A small planet gear needs an axle that sticks out from one side of its carrier. Distances are from the carrier's face.

- Carrier: steel, 5.5 mm thick, with a reamed 7 mm H7 hole. Nothing may stand out of its far side.
- The gear is 8 mm wide and runs on a needle bearing, 8 × 12 × 8, whose needles roll directly on the axle.
- A thrust washer, 8 × 14 × 0.5, lies on each side of the gear. End play 0.2 mm.
- The axle must also keep gear and washers from dropping off.
- A fixed wall stands 11.5 mm from the face.
- Peak load 530 N across the axle, 4.7 mm from the face.
- Greased for life; 1,200 a year.

Needles rolling on the axle call for a hard, round track, so it is 100Cr6, turned, hardened to 60 HRC and ground.

The 8 mm journal is 9.2 mm long: gear 8, two washers 1, play 0.2. A head 13 mm wide and 1.5 mm thick carries the outer washer. The stud then reaches 10.7 mm from the carrier and stays 0.8 mm off the wall.

The shank steps down to 7.035 mm. Its shoulder sets the depth when it is pressed in, and the 0.035 mm of interference holds it with no screw or rivet. At 5.3 mm long it ends 0.2 mm inside the carrier. The weakest section is the shank at the carrier's face: 530 N × 4.7 mm = 2.5 N m, which gives about 73 MPa in bending, low for this steel.

The model, in CadQuery:

```python
"""Planet stud, head down: z = 0 is the head's outer face, and the carrier's face lies at z = 10.7. The Z_ levels count from a plane 133 mm below the carrier's face."""

import cadquery as cq

TIGHT = 0.035  # interference in the carrier's H7 hole, where the fit alone holds the stud
WIDTH1 = 8
WASHER_T = 0.5
END_PLAY = 0.2
NEEDLE1 = (8, 12, 8)
Z_CARRIER1 = 133
CARRIER1_T = 5.5
PIN1_HEAD_D, PIN1_HEAD_T, PIN1_SHANK_D = 13, 1.5, 7
Z_PLANET1 = Z_CARRIER1 - END_PLAY - WASHER_T - WIDTH1
Z_PIN1 = Z_PLANET1 - WASHER_T - PIN1_HEAD_T
EDGE = 0.3
SHOULDER_EDGE = 0.2

stud = (
    cq.Workplane("XY")
    # head
    .circle(PIN1_HEAD_D / 2)
    .extrude(PIN1_HEAD_T)
    .edges("%CIRCLE")
    .chamfer(EDGE)
    # needle bearing's journal
    .faces(">Z")
    .workplane()
    .circle(NEEDLE1[0] / 2)
    .extrude(Z_CARRIER1 - Z_PIN1 - PIN1_HEAD_T)
    .faces(">Z")
    .edges()
    .chamfer(SHOULDER_EDGE)
    # shank in the carrier
    .faces(">Z")
    .workplane()
    .circle((PIN1_SHANK_D + TIGHT) / 2)
    .extrude(CARRIER1_T - END_PLAY)
    .faces(">Z")
    .edges()
    .chamfer(EDGE)
)

result = stud
```
